This wheel drives the rubber track of a 190 kg robot. The track's inner face runs at 74 mm radius around it, and eight 60 mm pitches make one turn.

The track has two rows of lugs inside. From the track's middle each row reaches from 17 to 42 mm. The lugs are 18 mm high, 15 long at the tip and 31 at the root. The wheel has to push both rows, and keep the track from wandering.

It sits on a 20 mm shaft with a 6 x 6 x 45 key, between a 26 mm collar and a bearing, which are 68 mm apart and centred on the track. The bearing's inner ring is 27 mm across, and its outer ring must not be touched.

Torque is 50 N m at peak, at up to 200 rpm, in grit and puddles. Dirt must be able to fall out. 400 a year; there is no money for a casting pattern.

With no pattern to pay for, the wheel is cut from solid 6061. Rim and bore are turned; pins, hub and openings are milled from both sides. Hard anodising resists the grit.

A 28 mm rim runs between the lug rows with 3 mm on each side, so it guides the track. Eight round pins, 84 mm long overall, reach across both rows. At 24 mm diameter on a 123 mm circle, they leave about 2.3 mm to the lug on either side. One pin could take the whole torque: 50 N m at the pins' radius of 61.5 mm is 813 N, and 407 N on each side at 15.5 mm from the rim gives only 5 MPa. Each pin therefore has an 11 mm bore, which saves 0.17 kg a wheel.

Eight openings between the pins let dirt out and leave a 7 mm rim.

The hub is 68 mm long and fills the gap on the shaft. Its last 2 mm at each end step down to 28 mm, clear of the bearing's outer ring. The key presses with 5,000 N / (39 x 2.5) = 51 MPa, well within 6061.

CAD program (build123d, mm):

```python
"""Track sprocket. An open wheel in one piece. Its rim runs between the rows of lugs, and a hollow pin across the end of each spoke pushes a lug of both rows."""

import math
from build123d import *

def polar(length, angle, start=(0, 0)):
    return (start[0] + length * math.cos(math.radians(angle)), start[1] + length * math.sin(math.radians(angle)))


def heading(a, b):
    return math.degrees(math.atan2(b[1] - a[1], b[0] - a[0]))


LEAD_IN = 0.5
STUB_D = 20
KEY_TRACK = (6, 6, 45)
KEY_DEPTH = {8: 4, 6: 3.5}
SPROCKET_D, SPROCKET_W, SPROCKET_HUB_D, SPROCKET_HUB_L, SPROCKET_NOSE_D, SPROCKET_NOSE_L = 148, 28, 40, 68, 28, 2
PINS, PIN_PCD, PIN_D, PIN_SPAN, PIN_BORE, PIN_EDGE = 8, 123, 24, 84, 11, 1
SPOKE_WINDOW = [((43, 0), 12), ((60, 0), 7)]  # centres and radii of an opening's wide and narrow end


def wrap(wheels):
    """For a band that runs anticlockwise round (centre, radius) wheels: centre, radius, and the angles at which it meets and leaves each."""
    leave = [heading(a, b) - math.degrees(math.acos((r - q) / math.dist(a, b))) for (a, r), (b, q) in zip(wheels, wheels[1:] + wheels[:1])]
    return [(c, r, leave[k - 1], leave[k - 1] + (leave[k] - leave[k - 1]) % 360) for k, (c, r) in enumerate(wheels)]


def joined(arcs):
    """A face within arcs (start, middle, end) and the straight lines between them."""
    with BuildSketch() as sketch:
        with BuildLine():
            for (start, middle, end), following in zip(arcs, arcs[1:] + arcs[:1]):
                if start != end:
                    ThreePointArc(start, middle, end)
                Line(end, following[0])
        make_face()
    face = sketch.face()
    return face if face.normal_at().Z > 0 else -face


def around(*wheels, grow=0):
    return joined([[polar(r + grow, angle, c) for angle in (a, (a + b) / 2, b)] for c, r, a, b in wrap(list(wheels))])


def half_section(points):
    """Half the section of a turned piece, from (diameter, z) corners; a third number chamfers a corner."""
    corners, plain = [], [(p[0] / 2, p[1]) for p in points]
    for k, point in enumerate(points):
        neighbours = (plain[k - 1], plain[(k + 1) % len(plain)])
        corners += [polar(point[2], heading(plain[k], n), plain[k]) for n in neighbours] if len(point) > 2 else [plain[k]]
    return Plane.XZ * Face(Wire.make_polygon(corners))


def key_top(key, diameter):
    return diameter / 2 - KEY_DEPTH[key[0]] + key[1] + 0.3


def hub_keyway(key, diameter):
    return Face(Wire.make_polygon([(x, y * key[0] / 2) for x, y in ((0, -1), (key_top(key, diameter), -1), (key_top(key, diameter), 1), (0, 1))]))


PIN_PLACES = [polar(PIN_PCD / 2, 360 * k / PINS) for k in range(PINS)]
SPROCKET_BORE, WINDOW_TURN = STUB_D + 0.02, 180 / PINS


def sprocket_section(half):
    return half_section(half + [(p[0], -p[1], *p[2:]) for p in half[::-1]])


face, neck = SPROCKET_HUB_L / 2, SPROCKET_HUB_L / 2 - SPROCKET_NOSE_L
with BuildPart() as sprocket:
    with Locations(*PIN_PLACES):
        Cylinder(PIN_D / 2, PIN_SPAN)
    chamfer(sprocket.edges().filter_by(GeomType.CIRCLE), PIN_EDGE)
    revolve(sprocket_section([(SPROCKET_BORE, face, LEAD_IN), (SPROCKET_NOSE_D, face), (SPROCKET_NOSE_D, neck), (SPROCKET_HUB_D, neck), (SPROCKET_HUB_D, SPROCKET_W / 2), (SPROCKET_D, SPROCKET_W / 2)]), Axis.Z)
    with Locations(*PIN_PLACES):
        Hole(PIN_BORE / 2)
    with BuildSketch():
        with PolarLocations(0, PINS, WINDOW_TURN):
            add(around(*SPOKE_WINDOW))
        add(hub_keyway(KEY_TRACK, STUB_D))
    extrude(amount=SPROCKET_HUB_L, both=True, mode=Mode.SUBTRACT)

result = sprocket.part
```
